This piece insulates the front end of a servo motor's stator core from its coils and keeps the end turns in place while a needle winds them.

Datum: the core's front face z = 0, +z away from the core, shaft axis. The core has a 39 mm bore and twelve teeth, 5.5 mm wide, at 0°, 30° and so on. Its slots run from radius 20.6 to 32.2 with 2.4 mm mouths. It must not fit in a wrong position: the core offers 1.8 mm holes at radius 34.5, at 0°, 120° and 300°. Between them, at the same radius, six stacking bumps stand 0.25 mm out of the core's front face, 2 mm wide, at 30°, 90° and so on. A 0.25 mm film lines each slot and stands 1.5 mm out of the core.

End turns lie between radius 22 and 31.4 and build up 1.8 mm at the inner end, 3 mm further out. A housing rim, 67.5 mm inside, ends at z 5. Three screw tips reach z 4.5 at radius 21 (90°, 210°, 330°). The surrounding bore is 72 mm. 200 V, class B heat, 20,000 a year.

The film stands 1.5 mm proud, so the floor of the cap is 1.5 mm thick and has the core's own slot shape. The film then runs through both without a gap, and the wire bends over plastic, not steel.

An outer rim, radius 32.1 to 33.3, is 4.7 mm high and holds the 3 mm build of turns. It stays under the housing rim at z 5. At the bore each tooth has a cheek out to radius 21.8. The turns are lower there, so 3.5 mm is enough. A cheek as high as the rim would touch the three screw tips; this one clears them by 1 mm.

Three ears, 0.8 mm thick, carry 1.5 mm pegs for the core's uneven holes, so the cap fits one way only. They end at radius 35.8, inside the 72 mm bore. Between the ears the cap's edge, at radius 33.3, clears the core's bumps by 0.19 mm, more than the 0.15 mm of play that the pegs have to each side. At 33.4 mm only 0.09 mm would be left, and the cap could land on a bump and sit crooked.

The twelve repeated thin walls suit injection moulding. PBT-GF30 V0 is stiff under the winding and flame-retardant.

CAD program (build123d, mm):

```python
"""Front insulator."""

import math
from build123d import *

SUB = Mode.SUBTRACT
SLOTS = 12
STATOR_BORE = 39
TOOTH_W, TOOTH_TIP, SLOT_BACK, SLOT_MOUTH, SLOT_R = 5.5, 20.6, 32.2, 2.4, 0.6
YOKE_R = 34.5
PEG_D = 1.5
PEG_L = 2
PEG_ANGLES = (0, 120, 300)
CAP_T = 1.5
CAP_BORE = 39.2
EAR_T = 0.8
EAR_W = 2.6
RIM_H, RIM_IN, RIM_OUT, CHEEK_OUT, FRONT_CHEEK_H = 4.7, 32.1, 33.3, 21.8, 3.5  # the outside clears the core's bumps by more than the pegs' play


def polar(r, angle):
    return r * math.cos(math.radians(angle)), r * math.sin(math.radians(angle))


PEGS = [polar(YOKE_R, a) for a in PEG_ANGLES]


def level(z):
    return Plane.XY.offset(z)


def rounded_polygon(points, plane=Plane.XY):
    """From corners (x, y) or (x, y, fillet radius)."""
    with BuildSketch(plane) as outline:
        Polygon(*[p[:2] for p in points], align=None)
        for x, y, radius in (p for p in points if any(p[2:])):
            fillet(outline.vertices().sort_by_distance((x, y, 0))[0], radius)
    return outline.sketch


def discs(spots, d, z):
    with BuildSketch(level(z)) as sketch:
        with Locations(*spots):
            Circle(d / 2)
    return sketch.sketch


def slot_points(inset=0.0, corner=SLOT_R):
    """The slot on +x as (x, y, corner radius), drawn in from the steel by inset."""
    c, s = polar(1, 180 / SLOTS)
    tip, back, side, gap = TOOTH_TIP + inset, SLOT_BACK - inset, TOOTH_W / 2 + inset, SLOT_MOUTH / 2
    half = [(STATOR_BORE / 2 - 1.5, gap, 0), ((tip - gap * s) / c, gap, 0), (tip * c + side * s, tip * s - side * c, corner), (back, (back * s - side) / c, corner)]
    return [*[(x, -y, r) for x, y, r in half], *half[::-1]]


def slots(inset=0.0, corner=SLOT_R):
    with BuildSketch() as pattern:
        with PolarLocations(0, SLOTS, 180 / SLOTS):
            add(rounded_polygon(slot_points(inset, corner)))
    return pattern.sketch


def cap_outline(inner, outer, z):
    with BuildSketch(level(z)) as outline:
        Circle(outer)
        Circle(inner, mode=SUB)
        add(slots(), mode=SUB)
    return outline.sketch


cheek_h = FRONT_CHEEK_H
pegs = PEGS

with BuildPart() as insulator:
    extrude(cap_outline(CAP_BORE / 2, RIM_OUT, 0), amount=CAP_T)
    # the rim and the cheeks between which the end turns lie
    extrude(cap_outline(RIM_IN, RIM_OUT, CAP_T), amount=RIM_H - CAP_T)
    extrude(cap_outline(CAP_BORE / 2, CHEEK_OUT, CAP_T), amount=cheek_h - CAP_T)
    with BuildSketch():  # ears with uneven pegs, which fit the core one way only
        for x, y in pegs:
            SlotCenterPoint((x * RIM_OUT / YOKE_R, y * RIM_OUT / YOKE_R), (x, y), EAR_W)
    extrude(amount=EAR_T)
    extrude(discs(pegs, PEG_D, 0), amount=-PEG_L, taper=2)

result = insulator.part
```
